One soft finger, moved by air alone, with its root shut in a rigid housing. Two of them pinch a part. z is from the housing's exit, x from its bracket's inner face.

- Housing: room from x 4.5 to 32.5, 24.4 wide at the front and narrowing by 2° a side, z 8 to 25.6. A 6 mm wide recess rises to z 28 over the first 2 mm. Below z 8, an exit 21.2 wide at the front, narrowing likewise, and 26 deep.
- Air: a 7.5 mm stem enters from the back at z 18.8.
- Closure: a rigid plug fits from above into a mouth 22.4 × 18 mm, centred at x 18.4, and stands on a ledge at z 11.3. Below, it needs 20 × 15.5 mm down to z 4.
- Gripping face: flat, at x 3.7, reaching about 40 mm below the exit.
- Work: at +100 kPa the tip moves 7 mm toward the part, or the middle of the face presses with 4.9 N. At -80 kPa the tip opens 7 mm. It sees 120 kPa at most.
- Life: two million cycles, 300 a minute.

4,000 a year. Stay within 31 mm width.

The finger must curl one way under pressure and the other way under vacuum. So its gripping wall is thick, 4.5 mm, and its back has two hollow ribs with 2.2 mm flanks. Air stretches the back far more than the front.

At the neck the air room is 10 × 17 mm. 100 kPa gives 17 N there, 6.9 mm behind the middle of the front wall: 0.12 N m. The middle of the pad is 21.5 mm lower, so it presses with about 5.5 N. Travel and life are to be tested.

I mould it in silicone of 60 Shore A round a core, which leaves through the plug's mouth. The core's ribs measure about 74 mm round and must pass a valley of about 49 mm, so the rubber stretches by about half. The groove at the neck and the air room's side edges have 1.6 mm radii, since sharp corners would start tears.

The root widens above the exit, so air can't push it out. The pad has four crosswise recesses and a shield-shaped one, 0.8 mm deep, which leave 3.7 mm of wall behind them.

CAD program (CadQuery, mm):

```python
"""Finger."""

import math
import cadquery as cq

PLATE_T = 4.5
PORT_Z = 18.8
SHELL_X = 35
SIDE_DRAFT = 2
BLEND = 0.8
LUG_H = 8
LUG_Y = 10.6
ROOT_D, ROOT_W, ROOT_TOP, ROOT_R, ROOT_DRAFT = 28, 24.4, 25.6, 1.5, 1.5
WAIST_D, WAIST_R = 26, 3
KEY_W, KEY_T, KEY_TOP, KEY_R, KEY_DRAFT = 6, 2, 28, 1, 4
MOUTH_X, MOUTH_D, MOUTH_W, MOUTH_R = 18.4, 22.4, 18, 3.2
PLUG_H = 13.5
PLUG_DRAFT = 1
PLUG_TOP, PLUG_LEDGE, ROOT_FLOOR = 24.8, 1, 2.5
STEM_D = 7.5
PORT_STRETCH = 0.4
ROOT_BACK = PLATE_T + ROOT_D
FINGER_L, FINGER_W, PAD_T, PAD_EDGE = 41, 24, 5.5, 0.8
PAD_X, PAD_DROP = 3.7, 4  # it is moulded straight, and stands so when vented
PAD_L = FINGER_L - PAD_DROP
TAPER_FROM, TAPER_R, TIP_W, TIP_R = 24, 20, 19, 2
RIB_DEPTH, VALLEY_DEPTH, NECK_DEPTH, RIB_R, RIB_EDGE = 29.4, 15.6, 16.5, 3.2, 2.4
BACK_W, BACK_DRAFT = 22.6, 2
SKIRT_L, SKIRT_LAND, SKIRT_END = 2.5, 0.1, 29  # the slope from the pad's rim to the finger's sides
RIBS = [(0, 8), (14.6, 24)]  # each rib's crest, from and to
RIB_FLARE = 1.1  # each flank, from crest to valley
SCOOP, SCOOP_R, NOSE_DEPTH, NOSE_FROM = (18.5, 25.2), 8, 9.5, 21.5
NECK_TOP, NECK_R, VALLEY_R = 0.5, 1.6, 2  # the groove under the root is as good as fully round
NECK_RAMP, NECK_RAMP_R = 30, 2  # the sides run in to the waist on a slope
TREADS, TREAD_FROM, TREAD_PITCH, TREAD_H, TREAD_W, TREAD_DEPTH = 4, -0.6, 6.4, 3.6, 14.5, PAD_EDGE
TREAD_R, SHIELD = 0.6, [(6.8, 25, 0.6), (5.8, 29.5, 5), (0, 33.5, 3)]  # the last recess: across, down, radius
RIB_WALL, CREST_WALL, SIDE_WALL, SOLE_T = 2, 3.2, 2.7, 4.5  # neck and valley stretch by less than half as the core's ribs pass them
CHANNEL_END, CHANNEL_TIP = 30, 9  # down, and depth there
ROOM_EDGE, ROOM_R = 1.6, 1.9  # the air room's side edges, and the least radius of its outline


def tan(degrees):
    return math.tan(math.radians(degrees))


def rounded_outline(plane, corners):
    """A closed wire on the plane, ready to extrude, through (x, y) or (x, y, radius) corners."""
    face = cq.Face.makeFromWires(cq.Wire.makePolygon([cq.Vector(c[0], c[1], 0) for c in corners], close=True))
    for x, y, radius in (c for c in corners if len(c) == 3):
        corner = min(face.Vertices(), key=lambda v: math.hypot(v.X - x, v.Y - y))
        face = face.fillet2D(radius, [corner])
    wire = face.outerWire().moved(cq.Location(plane))
    return cq.Workplane(plane).newObject([wire]).toPending()


def mirrored(half):
    """The corners of a whole outline from those of its +x half."""
    return [*half, *[(-c[0], *c[1:]) for c in reversed(half) if c[0]]]


def lofted(sections):
    """A solid with straight flanks through the sections."""
    return cq.Workplane(obj=cq.Solid.makeLoft([s.val() for s in sections], True))


def drafted(x0, x1, width, z0, z1, radius, side, top):
    """A block along x with rounded long edges, which narrows from x0 to x1 by the drafts of its sides and of its top and bottom."""
    run = abs(x1 - x0)
    low, high, half = z0 + run * tan(top), z1 - run * tan(top), width / 2 - run * tan(side)
    block = lofted([
        rounded_outline(cq.Plane.YZ((x0, 0, 0)), mirrored([(width / 2, z0), (width / 2, z1)])),
        rounded_outline(cq.Plane.YZ((x1, 0, 0)), mirrored([(half, low), (half, high)])),
    ])
    return block.edges().filter(lambda e: e.BoundingBox().xlen > run / 2).fillet(radius)


def waist_outline(z):
    half = LUG_Y - WAIST_D * tan(SIDE_DRAFT)
    return rounded_outline(
        cq.Plane.XY((0, 0, z)),
        [(PLATE_T, -LUG_Y), (PLATE_T + WAIST_D, -half, WAIST_R), (PLATE_T + WAIST_D, half, WAIST_R), (PLATE_T, LUG_Y)],
    )


def root_body(below):
    """The finger's root, which fills the housing's room: a wide head on a waist that stands in the exit."""
    return (
        drafted(PLATE_T, ROOT_BACK, ROOT_W, LUG_H, ROOT_TOP, ROOT_R, SIDE_DRAFT, ROOT_DRAFT)
        .faces(">X").edges().fillet(BLEND)
        .union(waist_outline(-below).extrude(below + LUG_H + ROOT_R))
        .union(drafted(PLATE_T, PLATE_T + KEY_T, KEY_W, ROOT_TOP - ROOT_R, KEY_TOP, KEY_R, KEY_DRAFT, KEY_DRAFT))
    )


def on_pad(corners):
    """A block right across the finger, with an outline of (depth, down) corners."""
    plane = cq.Plane((PAD_X, FINGER_W, -PAD_DROP), (1, 0, 0), (0, -1, 0))
    return rounded_outline(plane, [(c[0], -c[1], *c[2:]) for c in corners]).extrude(2 * FINGER_W)


def across_pad(depth):
    """The plane at that depth behind the pad's face; its x runs across the finger and its y to the tip."""
    return cq.Plane((PAD_X + depth, 0, -PAD_DROP), (0, -1, 0), (1, 0, 0))


def back_taper(less=0):
    """The wedge that narrows the ribs toward their crests."""
    sections = []
    for depth in (0, RIB_DEPTH + 1):
        half = BACK_W / 2 - less - (depth - PAD_T) * tan(BACK_DRAFT)
        sections.append(rounded_outline(across_pad(depth), mirrored([(half, -FINGER_L), (half, FINGER_L)])))
    return lofted(sections)


def finger_outside():
    (top1, end1), (top2, end2) = RIBS
    under = -PAD_DROP - NECK_TOP
    # the root's underside, two bellows ribs and the nose
    back = on_pad([
        (0.4, -2 * PAD_DROP), (RIB_DEPTH, -2 * PAD_DROP), (RIB_DEPTH, under), (NECK_DEPTH, under, NECK_R), (NECK_DEPTH, top1 - RIB_FLARE, NECK_R),
        (RIB_DEPTH, top1, RIB_R), (RIB_DEPTH, end1, RIB_R), (VALLEY_DEPTH, end1 + RIB_FLARE, VALLEY_R), (VALLEY_DEPTH, top2 - RIB_FLARE, VALLEY_R),
        (RIB_DEPTH, top2, RIB_R), (RIB_DEPTH, end2, RIB_R), (*SCOOP, SCOOP_R), (NOSE_DEPTH, PAD_L), (0.4, PAD_L),
    ]).intersect(back_taper())
    back = back.edges().filter(
        lambda e: abs(e.Center().y) > 1 and e.Center().x > PAD_X + 2 and -FINGER_L + 0.1 < e.Center().z < NECK_TOP + 0.1
    ).fillet(RIB_EDGE)
    tongues = []
    for depth, half, end in ((0, FINGER_W / 2 + 0.4, PAD_L - 0.1), (RIB_DEPTH + 1, FINGER_W / 2 - 0.5, PAD_L - 1.5)):
        tongues.append(  # the nose is round in plan
            cq.Workplane(across_pad(depth))
            .moveTo(half, NOSE_FROM)
            .ellipseArc(half, end - NOSE_FROM, 0, 180)
            .lineTo(-half, -PAD_L)
            .lineTo(half, -PAD_L)
            .close()
        )
    back = back.intersect(lofted(tongues))
    back = back.cut(cq.Workplane(across_pad(PAD_EDGE)).rect(4 * FINGER_L, 4 * FINGER_L).extrude(-PAD_EDGE))
    for side in (1, -1):  # the neck, as wide as the root's waist
        out, foot = side * (LUG_Y + NECK_RAMP_R), -NECK_TOP - NECK_RAMP_R / tan(NECK_RAMP)
        flank = rounded_outline(
            cq.Plane.YZ((PLATE_T, 0, 0)),
            [(side * LUG_Y, LUG_H), (side * LUG_Y, -NECK_TOP, NECK_RAMP_R), (out, foot), (out, LUG_H)],
        ).val()
        along = cq.Vector(SHELL_X, -side * SHELL_X * tan(SIDE_DRAFT), 0)
        back = back.cut(cq.Workplane(obj=cq.Solid.extrudeLinear(flank, [], along)))
    back = back.cut(
        cq.Workplane("XY", origin=(0, 0, NECK_TOP / 2))
        .rect(2 * SHELL_X, 2 * FINGER_W)
        .extrude(LUG_H)
        .cut(waist_outline(NECK_TOP / 2).extrude(LUG_H))
    )

    pad = (
        rounded_outline(across_pad(0), mirrored([(FINGER_W / 2, 0, TIP_R), (FINGER_W / 2, TAPER_FROM, TAPER_R), (TIP_W / 2, PAD_L, TIP_R)]))
        .extrude(PAD_T)
        .faces("<X").edges().fillet(PAD_EDGE)
    )
    treads = (
        cq.Workplane(across_pad(0))
        .pushPoints([(0, TREAD_FROM + TREAD_H / 2 + k * TREAD_PITCH) for k in range(TREADS)])
        .rect(TREAD_W, TREAD_H)
        .extrude(TREAD_DEPTH)
        .edges("|X").fillet(TREAD_R)
    )
    shield = rounded_outline(across_pad(0), mirrored(SHIELD)).extrude(TREAD_DEPTH)
    skirt = lofted([
        rounded_outline(across_pad(depth), mirrored([(half - 1, 2 * SKIRT_LAND), (half, TIP_R), (half, NOSE_FROM), (half - 1.5, SKIRT_END)]))
        for depth, half in ((PAD_T, FINGER_W / 2 - SKIRT_LAND), (PAD_T + SKIRT_L, BACK_W / 2 - 2 * SKIRT_LAND))
    ])
    pad = pad.cut(treads).cut(shield).union(skirt)

    return root_body(below=-ROOT_FLOOR).union(back).union(pad)


def mouth_section(z):
    less = (PLUG_TOP - z) * tan(PLUG_DRAFT)
    x, y, radius = MOUTH_D / 2 - less, MOUTH_W / 2 - less, MOUTH_R - less
    return rounded_outline(cq.Plane.XY((MOUTH_X, 0, z)), mirrored([(x, -y, radius), (x, y, radius)]))


def finger_room():
    # The air room: the plug's mouth, a channel behind the pad and a chamber in each rib, rounded on every edge that flexes
    (top1, end1), (top2, end2) = RIBS
    crest, wall, flare, seat = RIB_DEPTH - CREST_WALL, RIB_WALL, RIB_FLARE, PLUG_TOP - PLUG_H
    back = MOUTH_X + MOUTH_D / 2 - PLUG_LEDGE - PLUG_H * tan(PLUG_DRAFT) - PAD_X
    floor, top, valley = -PAD_DROP - ROOT_FLOOR, -PAD_DROP - seat, NECK_R + wall
    room = on_pad([
        (SOLE_T, top), (back, top), (back, floor, ROOM_R), (NECK_DEPTH - wall, floor, valley), (NECK_DEPTH - wall, top1 + wall - flare, valley),
        (crest, top1 + wall, ROOM_R), (crest, end1 - wall, ROOM_R), (VALLEY_DEPTH - wall, end1 - wall + flare, valley), (VALLEY_DEPTH - wall, top2 + wall - flare, valley),
        (crest, top2 + wall, ROOM_R), (crest, end2 - wall, ROOM_R), (SCOOP[0] - wall, SCOOP[1] - wall - 0.3, SCOOP_R),
        (CHANNEL_TIP, CHANNEL_END, ROOM_R), (SOLE_T, CHANNEL_END, ROOM_R),
    ]).intersect(back_taper(less=SIDE_WALL))
    room = room.edges().filter(lambda e: abs(e.Center().y) > 1 and e.Center().z < seat - 0.1).fillet(ROOM_EDGE)
    return room.union(lofted([mouth_section(seat), mouth_section(KEY_TOP)]))


def finger_port():
    return (
        cq.Workplane("YZ", origin=(MOUTH_X, 0, PORT_Z))
        .circle(STEM_D / 2 - PORT_STRETCH)  # stretched over the air stem
        .extrude(ROOT_BACK - MOUTH_X)
    )


result = finger_outside().cut(finger_room()).cut(finger_port())
```
